This part is one of the two upright sides of a dolly's arm. The arm carries a crane tripod's front foot and, at its tip, a levelling head. Datum: the front pin's centre; forward and up are positive.

- Pins: 20 mm diameter, at 0 and 500 mm behind, on one level.
- Foot pad: its underside rests on the part from 192 to 262 mm forward, 33 mm up.
- Levelling block: four M8 screws, 325 and 360 mm forward, 117 and 157 mm down.
- Top cover: lies 89 mm up from the rear to 120 mm behind the datum, then slopes down forward at 16°.
- Cross beams pass below, 30 to 130 mm and 380 to 480 mm behind, their tops 30 mm down.
- Load: 3 kN on the pad, shared by both sides.
- Hands touch the edges.
- 80 a year.

Each plate is a cantilever from the front pin. With 1.5 kN at the foot, about 239 mm out, it carries 359 N m there.

All the interfaces lie in one plane, so a flat profile holds them without a bend. I cut it from 8 mm 304 stainless by laser. At the front pin the plate is 82 mm deep, and after the 20.5 mm hole the stress is about 52 MPa. The lower edge runs 27 mm below the pins, 3 mm clear of the cross beams. It then drops toward the tip, with 40 mm radii, to reach the levelling block's screws.

The top edge follows the cover and steps up to a short seat for the foot pad, so the foot's load goes straight into the plate. The 9 mm screw holes let the levelling block find its place. Outer edges are broken by 0.3 mm for hands.

The model, in CadQuery:

```python
"""Arm plate. x runs to the dolly's rear, y up from the ground; the front pin's centre is at (-200, 417)."""

import math
import cadquery as cq

PIN_D = 20  # axles, arm pins and pivots
BEAM_H = 60
BEAM_TOP = 447
BEAM_Z = BEAM_TOP - BEAM_H / 2
BEAM_BOTTOM = BEAM_TOP - BEAM_H
BOARD_T = 18
DECK_Z = BEAM_TOP + BOARD_T
ARM_T = 8
ARM_TOP = 506
ARM_KNEE = -80
ARM_REAR = 340
ARM_SLOPE = 16
ARM_PIN_YS = (-200, 300)  # transport lock and pivot
FOOT_PAD_T, FOOT_PAD_YS = 15, (-462, -392)
LEVELLER_Y = -550
LEVELLER_Z = 235
LEVELLER_SCREWS = ((-10, 25), (-10, 65), (25, 25), (25, 65))
CLEAR = {3: 3.4, 4: 4.5, 5: 5.5, 6: 6.6, 8: 9, 10: 11, 12: 13.5}
EDGE_BREAK = 0.3  # on cut edges that a hand meets: small pieces are tumbled, long ones chamfered or brushed


def outline_plate(corners, thickness):
    """A flat plate. A corner is (x, y) or (x, y, radius)."""
    body = cq.Workplane("XY").polyline([c[:2] for c in corners]).close().extrude(thickness)
    for x, y, radius in (c for c in corners if len(c) > 2):
        corner = cq.selectors.NearestToPointSelector((x, y, thickness / 2))
        body = body.edges("|Z").edges(corner).fillet(radius)
    return body


(front, rear), pad = FOOT_PAD_YS, DECK_Z - FOOT_PAD_T
dip = ARM_TOP - (ARM_KNEE - rear) * math.tan(math.radians(ARM_SLOPE))
low, tip = BEAM_BOTTOM + 3, LEVELLER_Y - 25
corners = [
    (ARM_REAR, low, 10),
    (ARM_REAR, ARM_TOP),
    (ARM_KNEE, ARM_TOP, 8),
    (rear, dip, 2),
    (rear, pad),
    (front, pad),
    (front, LEVELLER_Z + 85, 4),
    (tip, LEVELLER_Z + 85, 8),
    (tip, LEVELLER_Z + 5, 8),
    (-420, LEVELLER_Z + 5, 40),
    (-230, low, 40),
]

plate = outline_plate(corners, ARM_T).faces("|Z").edges().chamfer(EDGE_BREAK)
plate = (
    plate.faces(">Z")
    .workplane(origin=(0, 0, 0))
    .pushPoints([(y, BEAM_Z) for y in ARM_PIN_YS])
    .hole(PIN_D + 0.5)
)
plate = (
    plate.faces(">Z")
    .workplane(origin=(0, 0, 0))
    .pushPoints([(LEVELLER_Y + y, LEVELLER_Z + z) for y, z in LEVELLER_SCREWS])
    .hole(CLEAR[8])
)

result = plate
```
